The front housing of a hydraulic vane pump, 2,000 a year, hangs the pump on its motor by an SAE J744 C two-bolt flange (pilot 127 x 12.7 mm, 17.5 mm holes 181 mm apart) and leads oil at up to 172 bar to a 1 1/4 in SAE J518 code 61 port with M10 screws. Rearward from the mounting face it holds a 62 mm lip seal from -8.5 mm, a 72 mm bearing with washer from -1 to 19 mm, a retaining ring behind it, and a floating outlet plate: hub 72.15 mm from 44.6 to 68.5 mm, rim 114.25 mm from 73 mm, both sealed, with oil delivered between them. At 80 mm the inlet housing, sealed by a 120 x 3 mm O-ring, fits in any quarter turn, and its four M16 bolts, on a 108 mm square, reach 24 mm in.

Flange, pilot and port follow their standards. What remains is to hold 172 bar and keep seal, bearing and plate on one axis. I sand cast the body in GJL-300 with a cored duct, then machine and paint it.

Apart from the ring groove, the bores step down from the joint face, from 114.35 to 46 mm, so one chucking can cut them all.

A chamber 104 mm across and 13 mm wide collects the oil. Its shoulder at 68 mm stays 0.5 mm clear of the plate, which can then float. The duct leaves the chamber wide and flat and rounds out toward the 32 mm port.

The outer wall at the rim seal, 15 mm at its thinnest, carries about 17.2 x 57.2 / 15 = 66 MPa. Stress where the duct breaks through is to be tested.

Oil pushes the casting off its joint with 17.2 x π x (57.2² - 36.1²) = 106 kN. Four M16 threads take this, each engaged over 24 mm, or 1.5 diameters.

CAD program (build123d, mm):

```python
"""Body."""

from functools import cache
from math import acos, radians, tan
from types import SimpleNamespace
from build123d import *

DRAFT, BLEND, RAW = 1.2, 3, 6  # castings: draft, inside radius, and how far a form runs past its machined faces
PLAY = 0.1  # cartridges in their bores
PILOT_D, PILOT_L, MOUNT_SPAN, MOUNT_HOLE = 127, 12.7, 181, 17.5  # SAE J744 C
MOUNT_SPOT_D, MOUNT_SPOT_X = 32, 13  # seats for ISO 7089 M16 washers
FLANGE = [(107, 0, 200), (106, 28, 10), (0, 84, 74)]
BARREL = [(74.3, 0, 60), (69.3, 22, 30), (68.3, 68.3, 15), (22, 69.3, 30), (0, 74.3, 60)]
FLANGE_T, BARREL_X, BODY_L, NOSE_D = 15.5, 17, 80, 46
FRONT_PAD = 62, 98, 13
BODY_BOLT = SimpleNamespace(d=16, length=180, square=108, hole=17.5, thread=33, drill=14, depth=39)
LUG_CIRCLE = 67
LUG_R = 15
FRONT_PORT = SimpleNamespace(x=48.5, z=93, d=32, floor=68, bolts=(30.2, 58.7), tap=10, thread=22, drill=8.5, depth=26)
FRONT_DUCT = [(60.5, 38, 5, 27, 4.5), (FRONT_PORT.x, 71, 17, 17, 16)]  # x, z, half length, half width, corner
FRONT = SimpleNamespace(
    face=93, hand=1, d=114.25, width=45, minor=40.5, major=45, window=[(12, 0, 2.2), (0, 5.5, 17)],  # cam ring
    inlet_t=25, outlet_l=48.4, rim=20, gallery_r=52, hub_d=72.15, gallery=13, bore=32, port_r=37.5, feed_w=3,  # plates
    teeth=28, slot=2.5, root_r=25.5, feed_r=33.5, hole=4, balance=3, side_play=0.05,  # rotor
    vane_h=14.5, notch_w=10, notch_h=7, insert_h=8.6, slot_play=0.03,  # vanes
    bolt_r=51, screw=5, screw_l=70, tap_drill=4.2, sink_d=9.5, sink=8, pin=6, pin_l=85, hub_ring=67, joint_ring=120)
GROOVE_DEPTH = 2.3
GROOVE_W = 4
STEP_H = 4.5
END_PLAY = 0.5
SEAL = SimpleNamespace(x=-8.5, d=35, outside=62, grip=0.3, width=7)  # ISO 6194
WASHER = SimpleNamespace(x=-1, d=56, outside=71.8, width=3)  # DIN 988
BEARING = SimpleNamespace(x=2, d=35, outside=72, width=17)  # 6207
CLIP_X = BEARING.x + BEARING.width
SPIRAL_W = 2.65
SPIRAL_D = 75
LEAN = tan(radians(DRAFT))
AXIS_Z = LUG_CIRCLE + LUG_R
LOW = (Align.CENTER, Align.CENTER, Align.MIN)
HIGH = (Align.CENTER, Align.CENTER, Align.MAX)


def outline(corners, plane=Plane.XY):
    """A sketch through corners (u, v), each rounded if it has a radius as well."""
    points, ends = [Vector(c[:2]) for c in corners], []
    with BuildSketch(plane) as sketch:
        with BuildLine():
            for i, (corner, at) in enumerate(zip(corners, points)):
                back, on = (points[i - 1] - at).normalized(), (points[(i + 1) % len(points)] - at).normalized()
                cut = corner[2] / tan(acos(back.dot(on)) / 2) if len(corner) > 2 else 0
                ends.append((at + back * cut, at + on * cut))
                if cut:
                    TangentArc(*ends[-1], tangent=-back)
            for a, b in zip(ends, ends[1:] + ends[:1]):
                Line(a[1], b[0])
        make_face()
    return sketch.sketch


def fourfold(quarter):
    half = quarter + [(-u, v, *r) for u, v, *r in quarter[::-1] if u]
    return half + [(u, -v, *r) for u, v, *r in half[::-1] if v]


def add_wall(back, x, way, reach=200):
    """A wide wall from back to x; its face is slightly crowned and has draft upward."""
    section = [(back, -reach), (back, -3 * reach), (x - way * reach * LEAN, -3 * reach), (x + way * reach * LEAN, -reach)]
    revolve(outline(section, Plane.XZ), Axis((0, 0, -reach), (1, 0, 0)))


def across(x, way=1):
    """The plane across the shaft at x, facing rearward or forward."""
    return Plane((x, 0, 0), x_dir=(0, 0, 1), z_dir=(way, 0, 0))


def sink(d, depth):
    Cylinder(d / 2, depth, align=HIGH, mode=Mode.SUBTRACT)


def cut_port(port):
    split(bisect_by=Plane.XY.offset(port.z), keep=Keep.BOTTOM)
    with Locations((port.x, 0, port.z)):
        sink(port.d, port.z - port.floor)
        with GridLocations(*port.bolts, 2, 2):
            sink(port.tap, port.thread)
            sink(port.drill, port.depth)


def duct(rows):
    """Cored: it leaves the pressure gallery wide and flat, and rises to the port at the port's section."""
    with BuildPart() as room:
        loft([outline(fourfold([quarter]), Plane((x, 0, z))) for x, z, *quarter in rows])
        fillet(room.faces().filter_by(Axis.Z).edges(), BLEND - 1)
    return room.part


def outlet_bore(c, mouth, face):
    """(x, r) from the joint face inward: bore of the plate's rim, seal shoulder, pressure gallery, bore of the hub."""
    rim, hub, way = (c.d + PLAY) / 2, (c.hub_d + PLAY) / 2, -c.hand
    shoulder = face + way * (c.rim + STEP_H + END_PLAY)
    floor = shoulder + way * c.gallery
    return [(mouth, rim + 0.8), (mouth + way * 2, rim), (shoulder, rim), (shoulder, c.gallery_r), (floor, c.gallery_r, BLEND + 1), (floor, hub + 0.8), (floor + way * 2, hub)]


def cut_joint_groove(c, plane):
    with BuildSketch(plane) as groove:
        Circle(c.joint_ring / 2 + GROOVE_W)
        Circle(c.joint_ring / 2, mode=Mode.SUBTRACT)
    extrude(groove.sketch, -GROOVE_DEPTH, mode=Mode.SUBTRACT)


BODY_BORE = outlet_bore(FRONT, BODY_L, FRONT.face) + [
    (CLIP_X + SPIRAL_W, (FRONT.hub_d + PLAY) / 2), (CLIP_X, BEARING.outside / 2), (WASHER.x, BEARING.outside / 2), (WASHER.x, SEAL.outside / 2 + 0.4),
    (WASHER.x - 1, SEAL.outside / 2), (SEAL.x, SEAL.outside / 2), (SEAL.x, NOSE_D / 2), (-PILOT_L, NOSE_D / 2)]
PILOT = [(-PILOT_L, PILOT_D / 2 - 1.5), (-PILOT_L + 1.5, PILOT_D / 2), (0, PILOT_D / 2)]


@cache
def body_form():
    with BuildPart() as barrel:
        add_wall(-2 * RAW, FLANGE_T, 1)
        extrude(outline(fourfold(BARREL), Plane.YZ), BODY_L + RAW)
        fillet(barrel.edges(Select.NEW), BLEND + 1)
    with BuildPart() as form:
        add_wall(BODY_L + 2 * RAW, BARREL_X, -1)
        extrude(outline(fourfold(FLANGE), Plane.YZ.offset(-RAW)), 2 * BARREL_X)
        fillet(form.edges(Select.NEW), BLEND + 1)
        split(bisect_by=Plane.XY.offset(-RAW))
        add(barrel.part, mode=Mode.INTERSECT)
        fillet(form.edges(Select.NEW).filter_by_position(Axis.X, 1, 2 * BARREL_X).filter_by_position(Axis.Z, 1, AXIS_Z), BLEND)
        split(bisect_by=Plane.XY)
        mirror(about=Plane.XY)
        with BuildSketch(Plane.XY.offset(FRONT_PORT.z + RAW)):
            with Locations((FRONT_PORT.x, 0)):
                RectangleRounded(*FRONT_PAD)
        extrude(amount=-FRONT_PORT.z / 2, taper=-DRAFT)
        fillet(form.edges(Select.NEW), BLEND - 1)
    return form.part


with BuildPart() as body:
    add(body_form())
    split(bisect_by=Plane.YZ)
    split(bisect_by=Plane.YZ.offset(BODY_L), keep=Keep.BOTTOM)
    revolve(outline([(-PILOT_L, 0), *PILOT, (0, 0)]), Axis.X)
    revolve(outline([(BODY_L, 0), *BODY_BORE, (-PILOT_L, 0)]), Axis.X, mode=Mode.SUBTRACT)
    with Locations(across(CLIP_X, -1)):
        sink(SPIRAL_D, SPIRAL_W)
    with Locations(across(MOUNT_SPOT_X)), GridLocations(0, MOUNT_SPAN, 1, 2):
        sink(MOUNT_HOLE, FLANGE_T)
        Cylinder(MOUNT_SPOT_D / 2, FLANGE_T, align=LOW, mode=Mode.SUBTRACT)
    with Locations(across(BODY_L)), GridLocations(BODY_BOLT.square, BODY_BOLT.square, 2, 2):
        sink(BODY_BOLT.d, BODY_BOLT.thread)
        sink(BODY_BOLT.drill, BODY_BOLT.depth)
    cut_joint_groove(FRONT, across(BODY_L))
    add(duct(FRONT_DUCT), mode=Mode.SUBTRACT)
    cut_port(FRONT_PORT)

result = body.part
```
